A push button sits in the front end of a faucet's spray head, and a ring round it must finish the head and hold its outer shell in place. Distances run forwards from the shell's front edge, which is 39.4 mm across and carries a centring lip 35.8 mm wide and 0.9 mm long. Inside stands a fixed plastic tube, 32.5 mm across, with a ridge of 33.2 mm between 3.3 and 4 mm; it ends at 7.5 mm. The button is 28.8 mm across, stands out to 15 mm and slides 7.2 mm inwards. Two tabs at its rear, reaching a radius of 15.6 mm with their front at 7.6 mm, must not get out. The head is wet, often knocked against the sink, and chrome all over. Make 60,000 a year.

Chrome on a light, snap-on part means plated ABS from a two-plate mould.

The ring is 10 mm long. Its rear recess slips over the shell's lip with 0.05 mm of radial clearance, so the outsides stay in line. The front is a 2 mm wall with a 29.4 mm hole, 0.3 mm clear of the button all round. The tabs overlap this wall by 0.9 mm and stop 0.4 mm behind it, so the button is captive.

Three beads inside, each 60° long and 0.33 mm high, overlap the tube's ridge by 0.31 mm, pass over it and lock behind it. A closed bead would stretch the whole ring by 0.31 / 16.6 = 1.9%; the gaps between the beads spare it only part of this. To go three-cornered, the ring would have to come in at the gaps, and there its bore clears the ridge by only 0.03 mm. On a stiff tube it still stretches by at least (0.31 - 0.03) / 2 / 16.6 = 0.8%. ABS bears up to 1.9% once, but chrome can crack at about 1%, so plated rings must be snapped onto the tube and their outsides checked for cracks before the design is released. Both flanks slope, so the ring pushes on and the mould's core strips out without slides. The outer front edge is bevelled and rounded against knocks.

The part in CadQuery (millimetres):

```python
"""Nose ring."""

import cadquery as cq

NOSE = 271
TIP = 281
NOSE_R = 19.7
BUTTON_R = 14.4
NOSE_BORE, NOSE_BEAD, NOSE_SNAP, NOSE_LIP = 16.6, 0.31, 3, (17.9, 0.9)


def turned(*corners, start=0, arc=360):
    """A profile of (radius, height) corners, revolved about z."""
    profile = cq.Workplane("XZ").polyline(corners).close()
    return profile.revolve(arc, (0, 0, 0), (0, 1, 0)).rotate((0, 0, 0), (0, 0, 1), start)


def rims(part, *places):
    """The circular edges at these (radius, height)."""
    return part.edges("%CIRCLE").filter(
        lambda e: any(abs(e.radius() - r) + abs(e.Center().z - z) < 0.02 for r, z in places)
    )


length, lip, hole = TIP - NOSE, TIP - NOSE - 2, BUTTON_R + 0.3
recess, bead = NOSE_LIP[1] + 0.1, NOSE_BORE - NOSE_BEAD

ring = turned((NOSE_LIP[0] + 0.05, 0), (NOSE_R, 0), (NOSE_R - 0.1, lip), (NOSE_R - 2.7, length), (hole, length), (hole, lip),
              (NOSE_BORE - 0.05, lip), (NOSE_BORE + 0.05, recess), (NOSE_LIP[0] + 0.05, recess))
ring = rims(ring, (NOSE_R, 0), (NOSE_R - 0.1, lip), (hole, length)).fillet(0.4)
for start in (0, 120, 240):  # snap beads, sloped on both sides
    ring = ring.union(turned((NOSE_BORE + 0.1, recess), (bead, NOSE_SNAP - 0.5), (bead, NOSE_SNAP),
                             (NOSE_BORE + 0.1, NOSE_SNAP + NOSE_BEAD + 0.1), start=start, arc=60))

result = ring
```
